- A spray gun's trigger swings on this piece, 13° at each pull.
- The body has a plain 5 mm hole, 19.6 mm long, in nickel-plated aluminium.
- The trigger's two cheeks lie outside it, each 1.5 mm thick with a 5 mm hole; they measure 22.9 mm over their outer faces.
- The trigger must stay free to turn and must not wander off the stud.
- Worst load: 293 N across the stud, shared by the two cheeks.
- It is taken out now and then for cleaning, with common hand tools and with access from both sides. Nothing may catch the painter's fingers.
- Water-based paint and gun wash. The shop needs 30 a year.

At 293 N this is a light joint, so rust and handling decide the material: 303 stainless, which turns well and needs no plating.

The shank is 4.97 mm for the 5 mm holes. It is 23.2 mm long, 0.3 more than the trigger's width, so the end screw tightens against the stud and never pinches the cheeks.

One end has a 10 mm head, 2.5 mm high and domed for the fingers, with a slot for a screwdriver. The other is tapped M3, 6.5 mm deep, for a screw and washer. That leaves about 1 mm of wall round the thread.

The drilled end is the weakest section. Half the load over the 12 mm² left outside the thread's crests gives 12 MPa in shear. The two ends undo with two common tools, and the stud slides out toward its head.

The part in OpenSCAD (millimetres):

```openscad
// Pivot stud.

$fn = 96;

PAD_HALF = 9.8;
PIVOT_D = 5;
TRIGGER_T = 1.5;
TRIGGER_HALF = PAD_HALF + 0.15;
TRIGGER_OUT = TRIGGER_HALF + TRIGGER_T;
STUD_L = 2 * TRIGGER_OUT + 0.3;
STUD_HEAD = 2.5;
STUD_SLOT = [1.5, 1.3];
HEAD_R = 5;
HEAD_ROUND = 1.8;
STUD_OUTSIDE = [
    [0, -STUD_L],
    [PIVOT_D / 2 - 0.3, -STUD_L],
    [PIVOT_D / 2 - 0.015, -STUD_L + 0.3],
    [PIVOT_D / 2 - 0.015, 0],
    [HEAD_R, 0],
    for (a = [0:3.75:90])
        [HEAD_R - HEAD_ROUND + HEAD_ROUND * cos(a), STUD_HEAD - HEAD_ROUND + HEAD_ROUND * sin(a)],
    [0, STUD_HEAD]
];

// A drilled hole with the drill's point, and its thread at the major diameter.
module drilled(d, depth, point, tap, tapped, lead = 1) {
    rotate_extrude()
        polygon([
            [0, -lead],
            [tap / 2, -lead],
            [tap / 2, tapped],
            [d / 2, tapped],
            [d / 2, depth],
            [0, depth + d / 2 * tan(90 - point / 2)]
        ]);
}

// A screwdriver slot along X in the end face at that height.
module driver_slot(face, size) {
    translate([-20, -size[0] / 2, face - size[1]])
        cube([40, size[0], 2 * size[1]]);
}

difference() {
    rotate_extrude()
        polygon(STUD_OUTSIDE);
    translate([0, 0, -STUD_L])
        drilled(d = 2.5, depth = 9, point = 140, tap = 3, tapped = 6.5);
    driver_slot(STUD_HEAD, STUD_SLOT);
}
```
